- Shows type, serial number, ratings and oil data on a machine for its whole life; read from about a metre away.
- Sits on a flat, painted cast wall, in a shallow recess with about 95 mm of clear width.
- Held by four grooved pins, 2 mm in diameter with 3.6 mm heads, in holes 62 mm apart across and 38 mm apart in height.
- Another plate begins 23 mm above this one's centre.
- Oil mist, wiping with solvent, indoor temperatures.
- No load. 600 a year, each with its own number.

The pins and the plate above nearly settle the outline. At 70 x 45 mm the pin centres lie 4 mm from the ends and 3.5 mm from the long edges, and the top edge stops 0.5 mm short of its neighbour.

Aluminium 5052 does not rust where wiping wears the paint away. A thickness of 0.5 mm is enough on a flat backing, and the pin heads hold it down at all four corners. The face is painted white for contrast with the characters. Print would wear away with the paint under it, and would not keep the number and ratings for the machine's life. So the characters are engraved through the white, 0.15 mm deep into the aluminium, and filled flush with black epoxy paint; 0.35 mm of metal remains beneath them. Where wiping wears the white away, they stay cut in the metal.

Each plate is laser cut, so outline and holes need no tool. The holes are 2.2 mm, which lets the pins pass freely and grip only in the casting. Corners of 2 mm radius do not catch a cleaning rag.

CAD program (build123d, mm):

```python
"""Rating plate."""

from build123d import *

RATING_PLATE = (70, 45, 133, [(x, y) for x in (-31, 31) for y in (-19, 19)])
PLATE_T = 0.5  # the characters, engraved 0.15 deep and filled flush, differ on each plate and are not drawn
PLATE_R = 2
RIVET_HOLE = 2.2


def plate(width, height, _, rivets):
    with BuildPart() as sign:
        with BuildSketch():
            RectangleRounded(width, height, PLATE_R)
            with Locations(*rivets):
                Circle(RIVET_HOLE / 2, mode=Mode.SUBTRACT)
        extrude(amount=PLATE_T)
    return sign.part


result = plate(*RATING_PLATE)
```
